A hardened gear pin, 1.5 mm in diameter, stands upright in the 2.2 mm polycarbonate deck of a small servo, and this part has to hold its foot. The pin ends 1.3 mm below the deck's top face and is pressed in from above through the lowest gear. At stall it pushes sideways at the foot with 65 N. That lowest gear, a steel pinion 3.8 mm across with a plastic wheel round it, spins at up to 4,250 rpm in grease and must not rub on the deck; its end face is to run 0.2 mm above it. One per servo, 30,000 servos a year.

Pressed straight into the deck, the pin would bear on 1.5 mm of width and load the plastic at about 38 MPa, enough to creep until the pin leans. A bush 5 mm across lowers that to 65 / (5 × 1.0) = 13 MPa.

I turn it from free-cutting brass with a straight knurl that holds it in the deck. It is 1.5 mm long: 1.3 mm in the plastic, level with the pin's foot, and 0.2 mm proud. The proud face is the gear's thrust pad, and greased steel on brass runs well there.

The bore is reamed to 1.49 mm, so it grips the pin. Both its mouths have 0.15 mm chamfers to start the pin straight, and the outer edge that enters the deck is chamfered as well.

The model, in build123d:

```python
"""Deck bush. It grips the centre pin's foot, and spreads its load over the deck."""

from build123d import *

BREAK = 0.1
CENTRE_PIN_Z = -1.3
PIN_SEAT = 1.49
BORE_SINK = 0.15
PAD_HIGH = 0.2  # the deck bush stands proud, and the first gear runs on it
DECK_BUSH_D = 5
DECK_BUSH = (DECK_BUSH_D, PAD_HIGH - CENTRE_PIN_Z)


def turned(points):
    """A half section through the Z axis, from (radius, height) points."""
    with BuildSketch(Plane.XZ) as section:
        Polygon(*points, align=None)
    return section.sketch


def sunk_bore(d, long, sink=BORE_SINK):
    """The inner side of a half section, from the top down: a bore with a lead-in at both mouths."""
    return [(d / 2 + sink, long), (d / 2, long - sink), (d / 2, sink), (d / 2 + sink, 0)]


def knurled_bush(d, long, bore):
    """Drawn upside down: the proud face lies at Z = 0, and the lead-in end, which enters the deck, is uppermost. The straight knurl is drawn plain."""
    r = d / 2
    with BuildPart() as bush:
        revolve(turned([(r, 0), (r, long - 2 * BREAK), (r - BORE_SINK, long), *sunk_bore(bore, long)]), Axis.Z)
    return bush.part


result = knurled_bush(*DECK_BUSH, PIN_SEAT)
```
